Top deck of a spraying drone's hub, 50 mm above a lower deck. Datum: hub centre, angles anticlockwise.

M3 screws hold:
- eight 7 mm spacers, radius 168, at 22.5° and every 45° on;
- six fold blocks at 45, 90, 135, 225, 270 and 315°: 121 and 158 out, 28 either side;
- four tube clamps, two each at 0 and 180°: same radii, 24.5 either side, plus an M4 bolt on the centreline at each radius;
- four posts at ±79, ±54;
- an antenna foot on top at 112.5°: 152 out, 20 either side, no spanner access beneath.

At each fold block a 12 mm clip passes down, 133 out. Eight warm controllers, 60 × 24 mm, lie below between the arms, centred 112 out. Their plugs face the centre and are reached by hand from above. Each arm's thrust puts 640 N into the deck's plane. The arms at 0 and 180° are fixed and carry the legs: a skid that drags in a drifting landing twists its arm with 93 N m, which the M4 bolts pass to the two decks. Wet, outdoors. 300 a year.

Thrust loads the plate in its plane: 640 N over four M3 screws is 160 N each, or 27 MPa in bearing on 2 mm of sheet. So 2 mm 6061-T6 is enough for thrust, laser-cut flat with no bends. A dragging skid loads it harder: 93 N m over the 52 mm between the middles of the two decks is 1790 N on a fixed arm's two M4 bolts, 895 N each, or 112 MPa in bearing. The alloy yields at about 275 MPa, so the sheet holds that twist too. A hard landing also pushes the fixed arms' clamps up against it, which needs a test.

An octagon 330 mm across its flats puts a corner outside each spacer and leaves about 5 mm of metal outside the outer screws of the fold blocks. The middle is open at 160 mm diameter, which lets a hand in to the controllers' plugs. A 50 × 20 mm slot over each controller lets its warm air out and still leaves a 10 mm ring round the opening.

The clips get 15 mm holes. The antenna's two holes are 4.2 mm and drilled, to take self-clinching nuts, since no spanner reaches below. The other holes are plain clearance, 3.4 mm for M3 and 4.5 mm for M4.

The model, in CadQuery:

```python
"""Upper plate."""

import math
import cadquery as cq

ARMS = 8
ARM_STEP = 360 / ARMS
SIDE_ARMS = (1, 5)
FOLD_ARMS = (2, 3, 4, 6, 7, 8)
M3_CLEAR, M4_CLEAR = 3.4, 4.5
PLATE_T = 2
PLATE_R = 165  # centre to flat
PLATE_CORNER = 10
OPENING_D = 160  # a hand reaches the speed controllers' plugs through it
VENT_R, VENT_L, VENT_W = 115, 50, 20
SPACER_R = 168
CLINCH_HOLE = 4.2  # self-clinching nuts M3
CLAMP_BOLT_Y = 24.5
ROOT_ROWS = (121, 158)
YOKE_SCREW_Y = 28
LOCK_R = 133
KEEPER_HOLE = 15
POST_X = 79
POST_Y = 54
MAST_BAY = 3
MAST_R = 152
MAST_SCREW_Y = 20


def corners(x, y, at_y=0):
    return [(sx * x, at_y + sy * y) for sx, sy in ((1, 1), (-1, 1), (-1, -1), (1, -1))]


def turned(n, x, y=0, between=False):
    """The point x out and y across on arm n, or on the line half way to the next arm."""
    a = math.radians(ARM_STEP * (n - 1 + between / 2))
    return x * math.cos(a) - y * math.sin(a), x * math.sin(a) + y * math.cos(a)


ALL_ARMS = range(1, ARMS + 1)
YOKE_SCREWS = [(x, s * YOKE_SCREW_Y) for x in ROOT_ROWS for s in (-1, 1)]
ROOT_BOLTS = [(x, s * CLAMP_BOLT_Y) for x in ROOT_ROWS for s in (-1, 1)]
ROOT_KEYS = [turned(n, x) for n in SIDE_ARMS for x in ROOT_ROWS]  # bolts through both plates, clamp and tube take the leg's torque
SPACERS = [turned(n, SPACER_R, between=True) for n in ALL_ARMS]
FRAME_HOLES = [turned(n, *p) for n in ALL_ARMS for p in (ROOT_BOLTS if n in SIDE_ARMS else YOKE_SCREWS)] + SPACERS
MAST_SCREWS = [turned(MAST_BAY, MAST_R, s * MAST_SCREW_Y, between=True) for s in (-1, 1)]
TRAY_POSTS = corners(POST_X, POST_Y)

corner_r = PLATE_R / math.cos(math.radians(ARM_STEP / 2))
opening = cq.Workplane("XY").circle(OPENING_D / 2).extrude(PLATE_T)
vents = (  # warm air leaves over each speed controller
    cq.Workplane("XY")
    .polarArray(VENT_R, ARM_STEP / 2, 360, ARMS)
    .slot2D(VENT_L, VENT_W)
    .extrude(PLATE_T)
)
part = (
    cq.Workplane("XY")
    .polyline([turned(n, corner_r, between=True) for n in ALL_ARMS])
    .close()
    .extrude(PLATE_T)
    .edges("|Z")
    .fillet(PLATE_CORNER)
    .cut(opening)
    .cut(vents)
)
for holes, d in ((FRAME_HOLES + TRAY_POSTS, M3_CLEAR), (ROOT_KEYS, M4_CLEAR), (MAST_SCREWS, CLINCH_HOLE), ([turned(n, LOCK_R) for n in FOLD_ARMS], KEEPER_HOLE)):
    part = part.cut(cq.Workplane("XY").pushPoints(holes).circle(d / 2).extrude(PLATE_T))

result = part
```
